- Recessed control panel in the front of an indoor robot. It shows through an opening in the shell whose edge comes down to z 126.
- Datum: front face of the bulkhead behind it, y forward; x from the middle, z from the floor; mm.
- Bulkhead: 2.9 mm tapping screws from behind at x ±75, z 134 and 170.
- Shell's inner face: y 37 at z 116, y 35.3 at z 211.
- Top cover's cut-out, above z 211: ±98 at y 9, widening to ±127.5 at y 32.5.
- Light band on the top cover, beside the panel: its top at z 227.8.
- Two push buttons, 22 mm thread, 25 mm heads, at x ±60, z 206; 4 N each.
- Display: window 56 × 16 at z 201; module 4.5 deep, screws at x ±35.
- Camera: 22 mm barrel, tilted 20° down, its tip at y 16, z 152.
- Black, touched daily. 300 a year.

Formed sheet could make the hollow but not the screw bosses, and this piece needs six. So it is moulded, in PC-ABS, which is tougher than plain ABS for a part that hands press. The whole shape opens along the y axis, so a plain two-part tool without slides is enough at 300 a year.

The face stands at y 12 and the lips at y 35, which sets the face 23 mm behind the lips and keeps the button heads out of the way of knocks. The flanks spread from ±96 to ±125 and so release freely. The floor falls 1 mm toward the front as draft, and its lip lies below the shell's opening, where it is hidden.

The wall is 2.5 mm and thins only at the lips. Corners are R3 inside and R5.5 outside to keep it even. Bosses 9.5 mm high reach the bulkhead; two of 5 mm set the display just behind the face.

The lens hole is 28 mm, centred at z 154, because the tilted barrel crosses the wall higher than its tip. About 1.8 mm stays free above and below.

The part in FreeCAD (millimetres):

```python
"""Panel. Its front looks toward -y and the bulkhead's front face is at y = -184: the brief's y is -184 minus the y used here."""

import math
import FreeCAD as App
import Part
from FreeCAD import Vector

SIDES = (-1, 1)
UP = Vector(0, 0, 1)
REAR = Vector(0, 1, 0)
DRAFT = 1
SLOPE = math.tan(math.radians(DRAFT))
PANEL_Y, PANEL_LIP_Y, PANEL_HALF, PANEL_LIP_HALF = -196, -219, 96, 125
PANEL_LOW, PANEL_TOP, PANEL_WALL, PANEL_FALL, PANEL_R = 116, 228, 2.5, 1, 3
BUTTON_X, BUTTON_Z, BUTTON_HOLE = 60, 206, 22.2
WINDOW_Z, WINDOW = 201, (56, 16, 2.5)
DISPLAY_SCREW_X, DISPLAY_BOSS = 35, 5
LENS_Z = 152
LENS_HOLE = 28
PANEL_BOSSES = [(a * 75, z) for a in SIDES for z in (134, 170)]
BULKHEAD_Y = -184


def outline(points):
    """A polygon."""
    points = [Vector(*p) for p in points]
    return Part.Face(Part.makePolygon(points + points[:1]))


def panel_floor(y, rise):
    """The scoop's floor falls toward the front, which is its draft."""
    return PANEL_LOW + rise + PANEL_FALL * (y - PANEL_LIP_Y) / (PANEL_Y - PANEL_LIP_Y)


def scoop_room(top, wall=0):
    """The hollow of the scoop, with round corners; with wall, the solid that its back encloses. It runs on past the lip."""
    flank = Vector(PANEL_LIP_HALF - PANEL_HALF, PANEL_LIP_Y - PANEL_Y, 0)
    knee = Vector(PANEL_HALF + wall * math.tan(math.atan2(-flank.y, flank.x) / 2), PANEL_Y + wall, 0)
    front = knee + flank * 2
    half = [(p.x, p.y) for p in (front, knee)]
    room = outline([*half, *[(-x, y) for x, y in half[::-1]]]).extrude(UP * top)

    y0, y1 = front.y - 10, knee.y + 10
    rise = PANEL_WALL - wall
    x = -front.x - 10
    above_floor = outline([
        (x, y0, panel_floor(y0, rise)),
        (x, y1, panel_floor(y1, rise)),
        (x, y1, top + 10),
        (x, y0, top + 10),
    ]).extrude(Vector(-2 * x, 0, 0))
    room = room.common(above_floor)

    # all edges but those of the front and the top
    edges = [e for e in room.Edges if e.CenterOfMass.y > front.y + 1 and e.CenterOfMass.z < top - 1]
    return room.makeFillet(PANEL_R + wall, edges)


back = PANEL_Y + PANEL_WALL
half = [(PANEL_LIP_HALF + 2, PANEL_LIP_Y), (PANEL_LIP_HALF + 0.5, back + 1)]
land = outline([*half, *[(-x, y) for x, y in half[::-1]]]).extrude(UP * PANEL_TOP)
panel = scoop_room(PANEL_TOP, PANEL_WALL).common(land)  # a drafted land at each lip
panel = panel.cut(scoop_room(PANEL_TOP + 1))

# screw bosses
bosses, holes = [], []
for places, high, d, pilot in (
    (PANEL_BOSSES, BULKHEAD_Y - back, 6, 2.4),
    ([(a * DISPLAY_SCREW_X, WINDOW_Z) for a in SIDES], DISPLAY_BOSS, 4.8, 1.8),
):
    for x, z in places:
        base = Vector(x, back, z)
        bosses.append(Part.makeCone(d / 2 + high * SLOPE, d / 2, high, base, REAR))
        holes.append(Part.makeCylinder(pilot / 2, high, base, REAR))

for a in SIDES:
    holes.append(Part.makeCylinder(BUTTON_HOLE / 2, PANEL_WALL, Vector(a * BUTTON_X, PANEL_Y, BUTTON_Z), REAR))
width, height = WINDOW[:2]
window = Part.makeBox(width, PANEL_WALL, height, Vector(-width / 2, PANEL_Y, WINDOW_Z - height / 2))
holes.append(window.makeFillet(2, [e for e in window.Edges if e.BoundBox.YLength > 1]))
holes.append(Part.makeCylinder(LENS_HOLE / 2, PANEL_WALL, Vector(0, PANEL_Y, LENS_Z + 2), REAR))

panel = panel.fuse(bosses).cut(holes)

result = panel.removeSplitter()
Part.show(result)
```
